A micrometer sets the tilt of an optical head by pressing on a hard ball; a spring on the far side keeps them touching. Both act on one fixed post, which is to be designed.

- Foot: a reamed 5 mm hole, 7 mm deep, in an aluminium plate. The post must never work loose, and nothing can be reached from behind.
- Ball: 3 mm, glued in, its centre 8 mm above the plate and 3.2 mm from the post's axis toward the micrometer.
- Spring: 4.8 mm outside diameter, on the same line from the opposite side. Its end rests in the plane of the post's axis and pushes with up to 30 N.
- Room: a moving plate edge 6 mm to one side of the axis; a shelf 15 mm above the plate.
- Quantity: 120 a year.

Everything lies around one axis, so this is a turned part with two cross holes, in free-cutting stainless 303.

The 5.03 mm shank is pressed into the 5 mm hole, 6 mm deep, with a lead-in at its end. No screw is needed. The worst bending comes from the spring alone: 30 N × 8 mm over 12.3 mm³ at the shank's root is 20 MPa.

The body is 8 mm across, which leaves about 2 mm to the moving plate. It is 13 mm high: the spring's bore reaches 10.9 mm, so 2.1 mm of metal closes over it, and the shelf stays 2 mm away.

The spring sits in a 5.8 mm bore that ends at the axis. From the other side a 3.1 mm hole stops 1.7 mm short of it. That web carries the ball, which stands 0.7 mm out of the post for the micrometer to reach.

CAD program (CadQuery, mm):

```python
"""Anvil post."""

import cadquery as cq

TILT_BASE_T = 7
SLANT_H = 40
PITCH_LINE_Z = 15
POST_D, POST_L, POST_SHANK_D, POST_SHANK_L, BALL_D = 8, 13, 5, 6, 3
SPINDLE_REACH = 15.3
PITCH_SPRING_SEAT = 5.8
BALL_AT = SLANT_H / 2 - SPINDLE_REACH - BALL_D / 2


def revolved(profile):
    """A solid about z from (diameter, z) corners."""
    return (
        cq.Workplane("XZ")
        .polyline([(d / 2, z) for d, z in profile])
        .close()
        .revolve(360, (0, 0), (0, 1))
    )


shank, line = POST_SHANK_D + 0.03, PITCH_LINE_Z - TILT_BASE_T
post = revolved([
    (0, -POST_SHANK_L),
    (shank - 0.6, -POST_SHANK_L),
    (shank, 0.8 - POST_SHANK_L),
    (shank, 0),
    (POST_D, 0),
    (POST_D, POST_L),
    (0, POST_L),
])
ball_seat = (
    cq.Workplane("XZ", origin=(0, BALL_AT - BALL_D / 2, line))
    .circle((BALL_D + 0.1) / 2)
    .extrude(-POST_D)
)
spring_seat = (
    cq.Workplane("XZ", origin=(0, 0, line))
    .circle(PITCH_SPRING_SEAT / 2)
    .extrude(POST_D)
)

result = post.cut(ball_seat).cut(spring_seat)
```
